Under the cart's plastic deck, two steel cross bars, 19.05 mm square, run from side to side. I need the members that join them lengthwise and hold up the deck between them: two per cart, 120 a year.

The bars' facing sides are 320.95 mm apart, and your tops must be level with theirs. A rubber pad, 310 x 18 mm, is glued along each top. Wiring comes to within 24 mm below that level, so stay above it. The cart carries a 30 kg tote, and someone may set it down with its whole weight, 300 N, at the middle of one member. Sag should stay under half a millimetre. Indoor use; the frame is painted as one piece afterwards.

With 300 N at mid-span, the bending moment is at most 300 x 321 / 4 = 24 N m. Square steel tube of 19.05 mm with a 1.5 mm wall has a section modulus of 543 mm³, so the stress is 44 MPa, or 50 through the vent hole at mid-length, and the sag about 0.2 mm. The same size as the cross bars brings the tops level without shims, carries the 18 mm pad on 15 mm of flat with 1.5 mm over each rounded corner, and stays inside the 24 mm of room.

The tube is sawn square to 320.95 mm, fits between the bars and is welded to them. No end needs shaping.

Once both ends are welded shut, the air inside heats up and would blow out through the last of the molten weld. A 3 mm vent in one wall at mid-length prevents that. It is placed on the underside, away from the pad's glue.

The part in build123d (millimetres):

```python
"""Deck rail. Its length lies along z, and +x points down in the cart."""

from build123d import *

TUBE, TUBE_WALL, TUBE_R = 19.05, 1.5, 2
POST_Y = 170
VENT_D = 3
RAIL_L = 2 * POST_Y - TUBE


def tube(length):
    with BuildPart() as part:
        with BuildSketch():
            RectangleRounded(TUBE, TUBE, TUBE_R)
            RectangleRounded(TUBE - 2 * TUBE_WALL, TUBE - 2 * TUBE_WALL, TUBE_R - TUBE_WALL, mode=Mode.SUBTRACT)
        extrude(amount=length)
    return part.part


length = RAIL_L

with BuildPart() as part:
    add(tube(length))
    with Locations(Location((TUBE / 2, 0, length / 2), (0, 90, 0))):
        Hole(VENT_D / 2, TUBE / 2)  # vent for welding

result = part.part
```
